Two wires, clamped at opposite ends of a rail terminal, are joined by this conductor: 57 A continuously, 1.2 kA for one second. Heights are from the block's underside, lengths from the bar's middle. Each wire is pressed up against a flat face 33.7 mm high, about 15 to 20 mm out, and its tip must stop about 10.5 mm out.

A spring toe, 1.3 wide and 0.6 thick, rises inward at 27° and hooks in at 10.5 out, 22.7 up. A jumper from above needs a 5.5 × 1.6 mm slot, 2.8 left of the middle, 16.6 up. The buttons are centred on the block's middle, 0.8 left of the bar's. Beyond about 13 mm out on the right and 14.5 on the left, button legs 5.8 apart pass the wire faces; beyond about 20 and 21.4, barbs do, squeezed to 3.8 apart on assembly. Each clamp spring has two horns, 6 apart and 1 wide, that swing up past the wire face about 14.3 out. A guide at 25.85 has a 3.5 mm notch and cheeks 8.2 apart. The chamber is 9.55 deep, with a ceiling at 35.1; its middle lies 0.3 in front of the wires' middle plane, on which slot, toes, buttons and guide are centred. Wires are 10 mm² rated; 300,000 bars a year.

The copper should nowhere be much leaner than the 10 mm² wire. Strip of 1.3 × 9.4 mm fills the chamber's depth and has 12.2 mm²; beside the jumper slot and the toe eyes, 7.8 mm of width still leaves 10.1 mm².

A U shape gives every neighbour its face. The floor takes the jumper, the uprights at 10.5 mm stop the wires and anchor the springs, and the roofs are the contact faces. Each eye is 1.6 × 1.4 mm, enough for the slanting toe.

The roofs step down from 7.9 to 5.6 to 3.4 mm to pass the button's legs and barbs and enter the guide's notch. The 5.6 mm part has only 7.3 mm², but the wire lies alongside it there. The left roof's first step keeps 0.5 mm more distance from the legs, to clear the horns' swing.

ETP copper is pierced and trimmed in strip of its own width, then bent across the grain at 1.05 mm inside radius and tinned.

The part in FreeCAD (millimetres):

```python
"""Current bar.

x runs from the bar's middle, y from the wires' middle plane to the back, z from the block's underside.
SHAFT_X and PUSHER_X count from the block's middle, which lies BAR_X left of the bar's.
"""

import FreeCAD as App
import Part
from FreeCAD import Vector
import math

LENGTH = 72
WIDTH = 10.2
END = LENGTH / 2
PLAY = 0.1
SLIDE_PLAY = 0.15
SHAFT_X = -2
BAR_X, BAR_Y, BAR_W = 0.8, -0.3, 9.4
BAR_T, BAR_HALF, BAR_LOW, BAR_TOP = 1.3, 10.5, 16.6, 35
BAR_R = 1.05  # inside radius of the bends
NECK_Z = 32.5
ROOF_WIDTHS = (7.9, 5.6, 3.4)  # the bar keeps 10 mm2 as far as the wire that lies along it
HORN_ROOM = 0.5  # sets the left roof's first step back from the horns' swing
JUMPER_WINDOW = (5.5, 1.6, 0.6)
CAGE_END = 25.85
SPRING_T = 0.6
LOOP = Vector(28.75, 19.4, 0)
BEND_R = 4.5 * SPRING_T  # of the clamp spring, whose hard strip takes no smaller loop
HEEL_ANGLE = 23
TOE_ANGLE = 27
SOLE_Z = 18.9
SOLE_L = 5
TOE_EYE = (1.6, 1.4, 0.15)
PUSHER_X = 18.4
LEG_X = -1.55
LEG_L = 6.4
FINGER_X = 4.35
BARB = (3.9, 1, 2.2)
DETENT = 0.4
BARB_X = FINGER_X - DETENT / 2  # the middle of the twin barbs on a button's finger


def inward(start, angle, length=None, x=None, z=None):
    """The point reached from start, rising at angle toward the bar's middle, after a length or at an x or z."""
    way = Vector(-math.cos(math.radians(angle)), math.sin(math.radians(angle)), 0)
    return start + way * (length or ((x - start.x) / way.x if x else (z - start.y) / way.y))


def on_circle(centre, radius, angle):
    return centre + Vector(radius * math.cos(math.radians(angle)), radius * math.sin(math.radians(angle)), 0)


def flipped(points):
    return [(-x, z) for x, z in reversed(points)]


LOOP_START = -90 - HEEL_ANGLE
HEEL = inward(on_circle(LOOP, BEND_R, LOOP_START), HEEL_ANGLE, z=SOLE_Z)
SOLE = inward(HEEL, 0, SOLE_L)
UNDER_SOLE = inward(SOLE, TOE_ANGLE - 90, SPRING_T / 2)
EYE_Z = inward(UNDER_SOLE, TOE_ANGLE, x=BAR_HALF).y + TOE_EYE[1] / 2
LEG_STEP, BARB_STEP = (PUSHER_X + x - SLIDE_PLAY - PLAY for x in (LEG_X - LEG_L / 2, BARB_X - BARB[0] / 2))
ROOF_STEPS = {-1: (LEG_STEP - HORN_ROOM, BARB_STEP), 1: (LEG_STEP, BARB_STEP)}


def edges_at(shape, points):
    """The edges along y whose middles lie at the given x and z."""
    return [e for e in shape.Edges
            if any(math.hypot(e.CenterOfMass.x - x, e.CenterOfMass.z - z) < 1e-4 for x, z in points)]


def rounded_box(length, width, height, corner, radius, depth):
    """A box with its edges of length depth rounded."""
    box = Part.makeBox(length, width, height, corner)
    return box.makeFillet(radius, [e for e in box.Edges if abs(e.Length - depth) < 1e-4])


def bent_bar():
    """Strip metal, bent up at both ends of the floor and outward at the top."""
    inner = BAR_HALF - BAR_T
    above = [(inner, BAR_LOW + BAR_T), (inner, BAR_TOP), (CAGE_END, BAR_TOP)]
    below = [(BAR_HALF, BAR_LOW), (BAR_HALF, BAR_TOP - BAR_T), (CAGE_END, BAR_TOP - BAR_T)]
    outline = flipped(above) + above + list(reversed(flipped(below) + below))
    points = [Vector(x, BAR_Y - BAR_W / 2, z) for x, z in outline]
    bent = Part.Face(Part.makePolygon(points + points[:1])).extrude(Vector(0, BAR_W, 0))
    inside = [above[0], below[1]]
    outside = [below[0], above[1]]
    bent = bent.makeFillet(BAR_R, edges_at(bent, inside + flipped(inside)))
    return bent.makeFillet(BAR_R + BAR_T, edges_at(bent, outside + flipped(outside)))


bar = bent_bar()

waste = Part.makeBox(LENGTH, WIDTH, BAR_TOP, Vector(-BAR_X - END, -WIDTH / 2, NECK_Z))
for left, right, width in zip([*ROOF_STEPS[-1], END], [*ROOF_STEPS[1], END], ROOF_WIDTHS):
    # the roofs pass between cheeks, legs and barbs
    waste = waste.cut(Part.makeBox(left + right, width, BAR_TOP, Vector(-BAR_X - left, -width / 2, NECK_Z)))
bar = bar.cut(waste)

length, width, radius = JUMPER_WINDOW
corner = Vector(SHAFT_X - BAR_X - length / 2, -width / 2, BAR_LOW)
bar = bar.cut(rounded_box(length, width, BAR_T, corner, radius, BAR_T))

width, height, radius = TOE_EYE
corner = Vector(-END, -width / 2, EYE_Z - height / 2)
bar = bar.cut(rounded_box(2 * END, width, height, corner, radius, 2 * END))

result = bar.removeSplitter()
Part.show(result)
```
